Each end bay of a spraying drone's welded cage has a thin aluminium floor that carries electrical units and a tank of spray liquid. Its outer corners need support from below.

Datum: the craft's centre, x across, y lengthwise.
- One end meets the side face of a 25 mm square steel tube at x = 137.5, y = 712.
- The other end meets the face of a 25 mm square cross tube at x = 450, y = 1,122.5.
- The floor rests on the top faces of both tubes.
- Two M5 rivet nuts, in 7 mm holes, hold the floor at (291, 747) and (450, 1,020).
- The heaviest unit weighs 7 kg; a 2 g touchdown makes that 140 N.
- With its load of 75 kg of liquid the tank weighs 80 kg, or 1,570 N at 2 g. It is 520 mm wide and centred at x = 0, y = 900. The first tube, a tank bearer with its middle at x = 125, and its mirror image carry most of it; this piece helps under the tank's edge.
- The same piece must serve all four corners, which are mirror images.
- Outdoors, with spray residue.
- 80 a year.

The two floor screws don't lie on a straight line between the end points, so one curved member reaches everything. I use the cage's light square tube, 25 × 0.8 mm in S355, which welds to its neighbours and brings its top face level with theirs.

The tube is rolled to a centreline radius of 300 mm, twelve times its width, to spare the thin wall. A short straight leg at one end and a longer one at the other let both ends meet their neighbours square, so neither needs a mitre.

The 7 mm holes go through both walls. Turned over, the same piece fits the mirrored corner, and one jig drills all of them.

The tank reaches 135 mm beyond the middle of its bearer. That strip, 135/520 of 1,570 N, presses with 410 N. Even if the brace took all of it besides the unit's 140 N, in the middle of the 516 mm between its ends, bending would be 550 N × 0.516 m / 4 = 71 N·m. At a drilled section that gives about 160 MPa, leaving out the twist from the curve. Steel of 355 MPa yield bears more than twice that. It is painted with the frame after welding. Paint doesn't reach the inside, and the lower holes stay open to spray residue, which would rust the bare 0.8 mm wall from within. So I have the tube coated inside with cavity wax, sprayed through the lower holes with a hooked nozzle, both ways along the tube; no spot lies more than 170 mm from a hole. This is done before the first flight but after the floor is screwed down, as the screws then keep the wax out of the nuts' threads. The holes stay open as drains, and for a fresh coat each year.

The part in FreeCAD (millimetres):

```python
"""Floor brace. Sweeps from a tank bearer to the cage's corner, in the cage's x and y; drilled through, so that it fits either way up. The lower holes let cavity wax in, and water out."""

import math
import FreeCAD as App
import Part
from FreeCAD import Vector

Z = Vector(0, 0, 1)

FRAME_D = 25
LIGHT_TUBE_D, LIGHT_TUBE_WALL = 25, 0.8
FRAME_CORNER = 2
HALF = FRAME_D / 2
CAGE_Y = 1135
TANK_BEARER_X = 125
CURVE_XY, CURVE_R, CURVE_SCREW = (450, 712), 300, 28      # the curved braces of the end bays: their two legs, their radius, and the angle of a floor screw
RIVET_NUT_HOLE = 7
CURVE_SCREW_Y = 1020


def polar(radius, degrees, centre=(0, 0)):
    return centre[0] + radius * math.cos(math.radians(degrees)), centre[1] + radius * math.sin(math.radians(degrees))


def level(xy, z):
    return Vector(*xy, z)


def rounded_square(d, radius, centre):
    """A face across x."""
    c = d / 2 - radius
    corners = [(c, c), (-c, c), (-c, -c), (c, -c)]
    arcs = [[centre + Vector(0, *polar(radius, 90 * i + turn, corner)) for turn in (0, 45, 90)]
            for i, corner in enumerate(corners)]
    edges = []
    for i, arc in enumerate(arcs):
        edges.append(Part.Arc(*arc).toShape())
        edges.append(Part.LineSegment(arc[2], arcs[(i + 1) % 4][0]).toShape())
    return Part.Face(Part.Wire(edges))


def tube_section(d, wall, centre):
    outer = rounded_square(d, FRAME_CORNER, centre)
    inner = rounded_square(d - 2 * wall, FRAME_CORNER - wall, centre)
    return outer.cut(inner).Faces[0]


CURVE_CENTRE = (CURVE_XY[0] - CURVE_R, CURVE_XY[1] + CURVE_R)
CURVE_START, CURVE_END = (TANK_BEARER_X + HALF, CURVE_XY[1]), (CURVE_XY[0], CAGE_Y - HALF)
CURVE_SCREWS = [polar(CURVE_R, CURVE_SCREW - 90, CURVE_CENTRE), (CURVE_XY[0], CURVE_SCREW_Y)]

centre = level(CURVE_CENTRE, 0)
bend_start = tube_section(LIGHT_TUBE_D, LIGHT_TUBE_WALL, Vector(CURVE_CENTRE[0], CURVE_XY[1], 0))
bend_end = bend_start.rotated(centre, Z, 90)

bearer_leg = bend_start.extrude(Vector(CURVE_START[0] - CURVE_CENTRE[0], 0, 0))
bend = bend_start.revolve(centre, Z, 90)
cage_leg = bend_end.extrude(Vector(0, CURVE_END[1] - CURVE_CENTRE[1], 0))
part = bend.multiFuse([bearer_leg, cage_leg]).removeSplitter()

holes = [Part.makeCylinder(RIVET_NUT_HOLE / 2, 2 * LIGHT_TUBE_D, level(xy, -LIGHT_TUBE_D)) for xy in CURVE_SCREWS]
part = part.cut(holes)

result = part
Part.show(result)
```
